- Wheel of an intermediate gear in a small servo. It takes the drive low down and passes it to a pinion above a fixed hood.
- Datum: the gear's axis, z 0 at the top of the hood's pad.
- Hood: 7 mm across, its axis 0.25 mm off the gear's, reaching from z -0.25 down past the drive. On top, a 3.4 mm pad on the gear's axis rises to z 0 and bears the pinion's end.
- Driven by a 12-tooth pinion, module 0.3, 20 degrees, shift +0.35, 9.2 mm away, z -4.9 to -3.0; the wheel has 49 teeth.
- On that pinion's axis: a 16.5 mm wheel below z -4.9, a 6.3 mm pinion from z -2.8 up, and a 15.1 mm wheel from z 2.0 up. All turn at other speeds; end play is 0.25 mm.
- Carries a steel pinion whose ten teeth, module 0.4, 25 degrees, shift +0.15, thinned by 0.03 mm, are topped to 4.3 mm where they enter from z 0.
- About 0.14 N m at stall, in grease. 100,000 a year.

The driving teeth lie at least 3 mm below the pinion's seat, and the hood stands in between. So the wheel is a top hat: a toothed brim at the bottom, a sleeve round the hood and a crown that grips the pinion.

The sleeve's 8.6 mm bore passes the off-centre hood by at least 0.55 mm, and its wall is 0.9 mm. The 1.1 mm brim fits between the wheel below and the fat pinion above, with 0.5 mm to each. The 1.5 mm crown stays 0.5 mm under the top wheel. With the end play used up, 0.25 mm remains.

The teeth see only 0.14 / 0.00735 = 19 N, so brass C360 is ample. It is turned, with the hollow cut last while the crown is held, then broached and hobbed. The toothed hole is 0.02 mm tight on the stub: the teeth take the torque and the press just keeps the two together.

CAD program (FreeCAD, mm):

```python
"""Second wheel. A top hat that covers the hood; z = 0 is the underside of its brim."""

import FreeCAD as App
import Part
from FreeCAD import Vector
from math import acos, cos, pi, radians, sin, tan

STAGES = [(0.3, 9, 54), (0.3, 12, 49), (0.4, 10, 36), (0.5, 10, 34)]
FORMS = [(20, 0.45, -0.45), (20, 0.35, -0.18), (25, 0.15, -0.15), (25, 0.25, -0.25)]
BACKLASH = [(0, 0.09), (0.04, 0.04), (0.03, 0.05), (0.02, 0.03)]  # taken off the tooth thickness of pinion and wheel
LARGEST_TIP = 17.6  # upper limit of the tip diameter, which this wheel doesn't reach
FACE_GAP = 0.5
SEAT_T, PINION_L, STUB_D = (0.8, 1.5, 2), (1.9, 2.75, 4.8), (3.9, 4.3, 5.5)
STUB_PRESS, STUB_PILOT = 0.02, (3.3, 3.4, 4.3)  # a light press, as the teeth carry the torque, and the hole that guides the broach
COLLAR_H = 0.2
HAT_D, HAT_BORE, BRIM_T = 10.4, 8.6, 1.1  # wheel 2
GEAR_1_Z = 25.5
BRIM_Z = GEAR_1_Z + SEAT_T[0] + FACE_GAP
GEAR_3_Z = GEAR_1_Z + SEAT_T[0] + PINION_L[0]
WHEEL_3_Z = GEAR_3_Z + COLLAR_H + PINION_L[2]
GEAR_2_Z = WHEEL_3_Z - FACE_GAP - SEAT_T[1]
HAT_DEPTH = GEAR_2_Z - BRIM_Z


def tip_diameter(form):
    module, teeth, shift, *_ = form
    return min(module * (teeth + 2 + 2 * shift), LARGEST_TIP)


def pinion_form(stage):
    """Module, teeth, shift, pressure angle and backlash."""
    return STAGES[stage][0], STAGES[stage][1], FORMS[stage][1], FORMS[stage][0], BACKLASH[stage][0]


def wheel_form(stage):
    return STAGES[stage][0], STAGES[stage][2], FORMS[stage][2], FORMS[stage][0], BACKLASH[stage][1]


def gear_outline(form, thinner=0, tip_d=None, root_d=None):
    """Involute spur gear with a tooth on +X. The root fillets that the hob leaves aren't drawn"""
    module, teeth, shift, pressure_angle, backlash = form
    pitch_r, alpha = module * teeth / 2, radians(pressure_angle)
    base_r = pitch_r * cos(alpha)
    tip_r = (tip_d or tip_diameter(form)) / 2
    root_r = root_d / 2 if root_d else pitch_r + module * (shift - 1.25)
    foot_r = max(base_r, root_r)
    thickness = module * (pi / 2 + 2 * shift * tan(alpha)) - backlash - thinner

    def flank(r, centre, side):
        roll = acos(min(base_r / r, 1))
        turn = centre + side * (thickness / (2 * pitch_r) + tan(alpha) - alpha - tan(roll) + roll)
        return Vector(r * cos(turn), r * sin(turn), 0)

    def involute(points):
        curve = Part.BSplineCurve()
        curve.interpolate(points)
        return curve.toShape()

    radii = [foot_r + (tip_r - foot_r) * (k / 4) ** 1.5 for k in range(5)]
    edges, step = [], 2 * pi / teeth
    for centre in (k * step for k in range(teeth)):
        if root_r < foot_r:
            edges.append(Part.LineSegment(flank(root_r, centre, -1), flank(foot_r, centre, -1)).toShape())
        edges.append(involute([flank(r, centre, -1) for r in radii]))
        edges.append(Part.Arc(flank(tip_r, centre, -1), flank(tip_r, centre, 0), flank(tip_r, centre, 1)).toShape())
        edges.append(involute([flank(r, centre, 1) for r in reversed(radii)]))
        if root_r < foot_r:
            edges.append(Part.LineSegment(flank(foot_r, centre, 1), flank(root_r, centre, 1)).toShape())
        edges.append(Part.Arc(flank(root_r, centre, 1), flank(root_r, centre + step / 2, 0), flank(root_r, centre + step, -1)).toShape())
    return Part.Face(Part.Wire(edges))


def pinion_outline(stage, **sizes):
    return gear_outline(pinion_form(stage), **sizes)


def wheel_outline(stage):
    return gear_outline(wheel_form(stage))


def stub_hole(gear):
    """The toothed hole in a wheel that grips the topped teeth of its pinion."""
    return pinion_outline(gear + 1, thinner=STUB_PRESS / 2, tip_d=STUB_D[gear] - STUB_PRESS, root_d=STUB_PILOT[gear])


teeth, hole = wheel_outline(1), stub_hole(1)
hat_h = HAT_DEPTH + SEAT_T[1]
hat = Part.makeCylinder(HAT_D / 2, hat_h)
hat = hat.makeChamfer(0.3, [e for e in hat.Edges if e.CenterOfMass.z > hat_h - 0.01])
wheel = teeth.extrude(Vector(0, 0, BRIM_T)).fuse(hat).removeSplitter()
wheel = wheel.cut(Part.makeCylinder(HAT_BORE / 2, HAT_DEPTH))
hole.translate(Vector(0, 0, HAT_DEPTH))
wheel = wheel.cut(hole.extrude(Vector(0, 0, SEAT_T[1])))

result = wheel
Part.show(result)
```
